A felt pen, 8 mm thick, stands upright at the end of a plastic strip in a toy. A rubber band, wound four times, ties it to the piece wanted here. Datum: the strip's top face, at the end where the pen touches.

- The strip is 10 mm wide. The pen touches its end face, and this piece has to back the pen in the same plane.
- The band's turns take up the first 11 mm above the strip, and must not slip off the top.
- Two 2 mm tapping screws enter the strip 11 mm from the datum, 2.6 mm each side of the middle.
- A bolt head 4 mm across is centred 23.5 mm from the datum; stay clear of it.
- A child may push the pen sideways with 3 N, 10 mm above the strip.
- No sharp edges; dry rooms; 20,000 a year.

The piece has to be thin, so that the band wraps closely, yet stiff at the corner. A bent steel angle does that. In 0.8 mm DC01, 10 mm wide, the 3 N push gives 30 N·mm on 1.07 mm³, about 28 MPa, far below yield.

Both legs are alike, so the piece can't be fitted the wrong way round. Each is 18.9 mm long. Upright, that leaves some 8 mm above the band. Lying down, it ends 2.6 mm short of the bolt's head.

Each leg has two 2.2 mm holes for the screws, 11 mm from the heel, and a third at 16.5 mm that stays empty. The flanks taper round that hole to a rounded tip. The bend's inner radius equals the sheet's thickness, which mild steel takes without cracking.

A progressive die pierces, notches, bends and cuts it off. Tumbling takes off the burrs that would cut fingers or the band, and nickel plating keeps rust away.

CAD program (CadQuery, mm):

```python
"""Pen angle."""

import math
import cadquery as cq

CLEAR = 2.2
STRIP_W = 10
STRIP_ROW = 2.6
ANGLE_T, ANGLE_BEND_R, ANGLE_TIP_R = 0.8, 0.8, STRIP_W / 2 - STRIP_ROW
ANGLE_PAIR, ANGLE_SINGLE = 11, 16.5  # holes, from the heel
ANGLE_SLANT = math.degrees(math.atan2(ANGLE_SINGLE - ANGLE_PAIR, STRIP_ROW))  # the way that the tapered flanks face


def polar(x, y, radius, degrees):
    return x + radius * math.cos(math.radians(degrees)), y + radius * math.sin(math.radians(degrees))


def angle_leg(plane, start):
    """One leg of the steel angle, along the plane's X from start, with the heel at x = 0."""
    corner = polar(ANGLE_PAIR, STRIP_ROW, ANGLE_TIP_R, ANGLE_SLANT)
    shoulder = polar(ANGLE_PAIR, STRIP_ROW, ANGLE_TIP_R, (90 + ANGLE_SLANT) / 2)
    nose = polar(ANGLE_SINGLE, 0, ANGLE_TIP_R, ANGLE_SLANT)
    return (
        cq.Workplane(plane)
        .moveTo(start, -STRIP_W / 2)
        .lineTo(ANGLE_PAIR, -STRIP_W / 2)
        .threePointArc((shoulder[0], -shoulder[1]), (corner[0], -corner[1]))
        .lineTo(nose[0], -nose[1])
        .threePointArc((ANGLE_SINGLE + ANGLE_TIP_R, 0), nose)
        .lineTo(*corner)
        .threePointArc(shoulder, (ANGLE_PAIR, STRIP_W / 2))
        .lineTo(start, STRIP_W / 2)
        .close()
        .pushPoints([(ANGLE_PAIR, STRIP_ROW), (ANGLE_PAIR, -STRIP_ROW), (ANGLE_SINGLE, 0)])
        .circle(CLEAR / 2)
        .extrude(ANGLE_T)
    )


outer = ANGLE_BEND_R + ANGLE_T
leg = angle_leg(cq.Plane.named("XY"), outer)
upright = angle_leg(cq.Plane(origin=(ANGLE_T, 0, 0), xDir=(0, 0, 1), normal=(-1, 0, 0)), outer)
bend = (
    cq.Workplane("XZ")
    .moveTo(0, outer)
    .threePointArc(polar(outer, outer, outer, 225), (outer, 0))
    .lineTo(outer, ANGLE_T)
    .threePointArc(polar(outer, outer, ANGLE_BEND_R, 225), (ANGLE_T, outer))
    .close()
    .extrude(STRIP_W / 2, both=True)
)
angle = bend.union(leg).union(upright)

result = angle
```
